A sputter coater mixes two gases in a tee, and the upper line has to come down to it. This part makes that connection.

Take the middle of the upper shut-off valve's outlet mouth as the datum, with x pointing out of the valve and z up. The tee's mouth looks up at x = 75, z = -35, in the same vertical plane. A mounting plate lies 15.7 mm behind that plane. Both mouths are 1/4 inch compression fittings: they take a 6.35 mm tube 12 mm deep, and their nuts, 12 mm long, must be able to slide back along it. The passages behind are 4.4 and 4.6 mm wide.

It carries argon or oxygen at 2 bar at most, and sees vacuum when it is pumped out through the chamber. The inside has to be clean enough for 1.3e-6 mbar. Nothing moves. We build 40 machines a year with one each.

The two mouths lie in one plane at a right angle, so a single tube with one 90° bend joins them. An elbow fitting would add two more joints that could leak.

Measured to the corner, the legs are 12 + 75 = 87 mm and 35 + 12 = 47 mm. The bend's radius is 15 mm on the centre line, about 2.4 times the tube's diameter. On the short leg this leaves 35 - 15 = 20 mm of straight tube above the tee's mouth, enough for the 12 mm nut to slide back. With a 30 mm radius only 5 mm would be left, and the nut would jam on the bend.

The tube is 6.35 mm with a 0.9 mm wall. Its 4.55 mm bore is about as wide as the fittings' passages, and 2 bar stresses the wall by only 0.2 x 2.28 / 0.9 = 0.5 MPa. 316L takes the bend, suits oxygen, and is electropolished for the vacuum.

CAD program (CadQuery, mm):

```python
"""Gas branch. The origin is the tube's end in the valve, 12 mm inside the mouth; x points out of the valve, and y is up."""

import cadquery as cq

GAS_TUBE = 6.35
GAS_WALL = 0.9
GAS_Z = (860, 920)
GAS_GRIP = 12
GAS_BEND = 15
FITTING_REACH = 25
GAS_LINK = 74
GAS_GAP = GAS_LINK - 2 * GAS_GRIP
GAS_BRANCH = (GAS_GRIP + GAS_GAP + FITTING_REACH, GAS_Z[1] - GAS_Z[0] - FITTING_REACH + GAS_GRIP)  # legs, each from the tube's end to the corner

run, drop = GAS_BRANCH
path = (
    cq.Workplane("XY")
    .lineTo(run - GAS_BEND, 0)
    .tangentArcPoint((run, -GAS_BEND), relative=False)
    .lineTo(run, -drop)
)
branch = (
    cq.Workplane("YZ")
    .circle(GAS_TUBE / 2)
    .circle(GAS_TUBE / 2 - GAS_WALL)
    .sweep(path)
)

result = branch
```
